We need 60,000 upper legs a year for an outdoor heater with three leaning corners. Datum: the line where two outer faces meet, at 60.2°, with zero at the floor.

The leg butts on a lower leg at 712 mm. That leg is a hollow nose, rounded to 15 mm, with flat strips from 37.5 to 51 mm from the line, whose outer faces are those of the datum and lie 3 mm below the nose's sides, and a flat back 35 mm inside it; the joint must look continuous. A channel 25 × 13 mm rises 100 mm inside, with M5 screws from the back at 767 and 794 mm.

A plate ties the legs at the top by M5 screws through both faces, 45.5 mm from the line at 1,767 mm.

Wire guards hang on both faces. Their 3 mm hooks are 14 mm tall and rest with their axes at 806, 1,233 and 1,659 mm, also 45.5 mm from the line. They enter square to the face, then drop 11.5 mm at 4.8° to the leg. Their tails hang 2.6 mm behind the face.

Each leg takes 17 N sideways at 1.7 m height.

To run on from the leg below, this one takes the same outline: an extrusion in 6063-T6, sawn to 1,127 mm and anodised. That ends it at 1,839 mm, 72 mm above the top plate's screws.

The closed nose has 1.6 mm walls. Taken as a cantilever, 17 N × 1.0 m at the joint on a modulus of roughly 1,200 mm³ is 14 N/mm², so strength does not govern.

The wings are 2 mm thick because the hooks' tails hang 2.6 mm behind the face, which leaves 0.6 mm of play. Each wing has three slots of 17 × 5 mm. The length passes a 14 mm hook. The width takes the 3 mm wire and the 1 mm that it drifts sideways as it drops at an angle to the leg. Each slot's lower end lies 2.7 mm below the resting hook's axis, so the hook's bend wedges there and the guard does not rattle.

The screw holes are 5.5 mm, clear for M5, and are drilled in a jig.

The part in CadQuery (millimetres):

```python
"""Upper leg."""

from math import acos, asin, atan, cos, degrees, radians, sin, sqrt, tan
import cadquery as cq

LEAN = 5.6  # of each leg
FACE_R = 186  # axis to the wings' outer faces, at the floor
TILT = degrees(atan(tan(radians(LEAN)) / 2))  # of each face
SPLAY = asin(sin(radians(LEAN)) * sqrt(3) / 2)  # of a leg within a face, radians
VEE = acos(sqrt(3) / 2 * cos(radians(TILT)))  # half the angle between a leg's wings, radians
WING_ROOT, WING_TIP, WING_HOLES = 37.5, 51, 45.5  # insets
WING_T, LEG_WALL = 2, 1.6
NOSE_R, NOSE_STEP = 15, 3
LEG_BACK = 35  # corner line to the flat back
LEG_JOINT = 712
LEG_END = 1839
SPLICE_SCREWS = (-82, -55, 55, 82)  # from the joint
M5_CLEAR = 5.5
TOP_SCREWS = 1757  # up the face
GUARD_BOTTOM = 713
GUARD_MARGIN = 15
ROW_PITCH = 25
BAR_D = 4
PEG_D = 3
BAR_ROWS = (3, 20, 37)
PEG_R = 4.5
PEG_PLAY = 0.6
PEG_SLOT = (5, 17)
FACE = cq.Location((0, -FACE_R, 0), (1, 0, 0), 90 - TILT)  # the front face, z outward
LEG = cq.Location((0, 2 * FACE_R, 0), (1, 0, 0), LEAN)  # the rear corner line, y outward


def turn(angle):
    """A turn about z."""
    return cq.Location((0, 0, 0), (0, 0, 1), angle)


def half(height, inset):
    """Half the width of a face, between two lines of that inset."""
    return FACE_R * sqrt(3) - height * tan(SPLAY) - inset / cos(SPLAY)


def on_wings(height):
    """The two places on the front face's wings, at that height."""
    return [FACE * cq.Location((side * half(height, WING_HOLES), height, 0)) for side in (-1, 1)]


def in_leg(height):
    """The places of on_wings, as the rear leg sees them."""
    left, right = on_wings(height)
    return [LEG.inverse * turn(240) * left, LEG.inverse * turn(120) * right]


def on_back(along):
    """A place on a leg's back, in the leg's frame; z points away from it."""
    return cq.Location((0, -LEG_BACK, along), (1, 0, 0), 90)


def row_y(row):
    return GUARD_MARGIN + row * ROW_PITCH


def on_section(inset, out):
    """A point of the leg's section, from its inset and its height over the right wing's face."""
    return inset * sin(VEE) + out * cos(VEE), out * sin(VEE) - inset * cos(VEE)


def prism(right, grow):
    """The leg's length of a symmetric section, from its right side's points and the growth of its rounded nose."""
    left = [(-x, y) for x, y in reversed(right)]
    return (
        cq.Workplane("XY", origin=(0, 0, LEG_JOINT))
        .polyline([(0, (NOSE_STEP + grow) / sin(VEE)), *right, *left])
        .close()
        .extrude(LEG_END - LEG_JOINT)
        .edges("|Z")
        .edges(">Y")
        .fillet(NOSE_R + grow)
    )


def leg_outside():
    x, y = on_section(WING_TIP, -WING_T)
    right = [
        on_section(WING_ROOT, NOSE_STEP),
        on_section(WING_ROOT, 0),
        on_section(WING_TIP, 0),
        (x, y),
        (x + (y + LEG_BACK) * tan(VEE), -LEG_BACK),
    ]
    # the wings' tips are the only edges behind the flat back
    return prism(right, 0).edges("|Z").filter(lambda e: e.Center().y < -LEG_BACK - 1).fillet(0.6)


def leg_inside():
    x, y = on_section(WING_ROOT - LEG_WALL, NOSE_STEP - LEG_WALL)
    back = -LEG_BACK + LEG_WALL
    heel = x - (y - back) / tan(VEE)
    return prism([(x, y), (heel, back)], -LEG_WALL)


def upper_leg_holes():
    return [(on_back(LEG_JOINT + along), M5_CLEAR) for along in SPLICE_SCREWS[2:]] + [(place, M5_CLEAR) for place in in_leg(TOP_SCREWS)]


def hook_slots():
    """The middles of the slots that the guards hang in, y along the leg; each hook's bend wedges on its slot's lower end."""
    inside = PEG_R - PEG_D / 2
    lift = PEG_SLOT[1] / 2 - (BAR_D + PEG_D) / 2 - PEG_R + sqrt(inside ** 2 - (inside - PEG_PLAY) ** 2)
    return [place * turn(side * degrees(SPLAY)) for row in BAR_ROWS for side, place in zip((-1, 1), in_leg(GUARD_BOTTOM + row_y(row) + lift))]


leg = leg_outside().cut(leg_inside())
for place, d in upper_leg_holes():
    leg = leg.cut(cq.Workplane(cq.Plane(place)).circle(d / 2).extrude(3, both=True))
for place in hook_slots():
    leg = leg.cut(cq.Workplane(cq.Plane(place)).slot2D(PEG_SLOT[1], PEG_SLOT[0], 90).extrude(3, both=True))

result = leg
```
